Two small motors drive the pads of a window cleaning robot, and each needs this worm on its shaft: 200,000 a year. The shaft is 3.175 mm thick, with a straight knurl 3.2 mm over its crests from 18 to 29 mm off the motor's face, and ends at 30.5 mm. The worm turns an acetal wheel 24 times slower than itself; that wheel has 48 right-hand helical teeth of normal module 0.8, a 12.8° helix and a 19.69 mm pitch radius, and its axis crosses the shaft's at a right angle, 23.39 mm away and 23.5 mm from the motor's face. It runs in grease at 7,000 rpm with 21 mN m, and 31 mN m at a stall, when the teeth push along the shaft with 29 N.

A ratio of 24 with 48 teeth means two starts. The centre distance leaves 3.7 mm for the worm's pitch radius; I take 3.6 and keep 0.1 mm as a gap. Two starts of module 0.8 on a 7.2 mm pitch diameter then give the lead angle of 12.8° that matches the wheel.

Brass cuts cleanly and runs well on acetal in grease. Bore and thread are turned in one set-up, so that the thread runs true at 7,000 rpm.

The worm is pressed on the knurl: its bore is 3.175 mm, and only the crests bite. A lead-in at the mouth starts it straight. At the thread's root, 5.2 mm across, 1.0 mm of wall remains round the bore.

It is 14 mm long. Centred on the wheel, it ends level with the shaft and covers the few millimetres where teeth touch. The grooves are cut 0.15 mm wider than half the pitch, for backlash.

The part in build123d (millimetres):

```python
"""Worm."""

import math
from functools import cache
from build123d import *

LEAD_IN = 0.3
PRESSURE_ANGLE, BACKLASH = 20, 0.15
WORM_MODULE = 0.8
STARTS = 2
WORM_PITCH_D = 7.2
HELIX = math.degrees(math.asin(STARTS * WORM_MODULE / WORM_PITCH_D))
WORM_PITCH = math.pi * WORM_MODULE / math.cos(math.radians(HELIX))
WORM_LEAD = STARTS * WORM_PITCH
WORM_TIP_D, WORM_ROOT_D, WORM_L = WORM_PITCH_D + 2 * WORM_MODULE, WORM_PITCH_D - 2.5 * WORM_MODULE, 14
MOTOR_SHAFT_D = 3.175
UP = (Align.CENTER, Align.CENTER, Align.MIN)
CUT = Mode.SUBTRACT


def tan(degrees):
    return math.tan(math.radians(degrees))


def turned(*points):
    """A body of revolution about Z from (radius, height) points; a third size rounds that corner."""
    with BuildPart() as body:
        with BuildSketch(Plane.XZ) as profile:
            Polygon(*[point[:2] for point in points], align=None)
            for r, z, corner in (point for point in points if len(point) > 2):
                fillet(profile.vertices().sort_by_distance((r, z, 0))[0], corner)
        revolve(axis=Axis.Z)
    return body.part


def bore(d, z_mouth, z_end, angle=0.0):
    """A hole with a lead-in at its mouth."""
    lead = math.copysign(LEAD_IN, z_end - z_mouth)
    return turned((0, z_mouth), (d / 2 + LEAD_IN, z_mouth), (d / 2, z_mouth + lead), (d / 2 - abs(z_end - z_mouth) * tan(angle), z_end), (0, z_end))


WORM_FLANK = math.degrees(math.atan(tan(PRESSURE_ANGLE) / math.cos(math.radians(HELIX))))  # in a plane through the axis
GROOVE_FLOOR = WORM_PITCH / 2 + BACKLASH - (WORM_PITCH_D - WORM_ROOT_D) * tan(WORM_FLANK)


@cache
def make_worm():
    """Two starts, right hand; half way along, a groove faces +x. The bore's mouth, at z = 0, sits 16.5 mm from the motor's face, and z runs away from the motor."""
    out = WORM_TIP_D / 2 + 0.2
    mouth = GROOVE_FLOOR / 2 + (out - WORM_ROOT_D / 2) * tan(WORM_FLANK)
    with BuildSketch(Plane.XZ) as gap:
        Polygon((WORM_ROOT_D / 2, -GROOVE_FLOOR / 2), (out, -mouth), (out, mouth), (WORM_ROOT_D / 2, GROOVE_FLOOR / 2), align=None)
    with BuildLine() as path:
        Helix(WORM_LEAD, WORM_LEAD, WORM_PITCH_D / 2)
    groove = Solid.sweep(gap.sketch.face(), path.wire(), is_frenet=True)
    reach = math.ceil(WORM_L / 2 / WORM_PITCH)
    with BuildPart() as worm:
        Cylinder(WORM_TIP_D / 2, WORM_L, rotation=(0, 0, 45), align=UP)
        chamfer(worm.edges().group_by(Axis.Z)[0], LEAD_IN)
        for k in range(-reach - STARTS, reach + 1):
            add(Pos(0, 0, WORM_L / 2 + k * WORM_PITCH) * groove, mode=CUT)
        add(bore(MOTOR_SHAFT_D, 0, WORM_L), mode=CUT)
    return worm.part


result = make_worm()
```
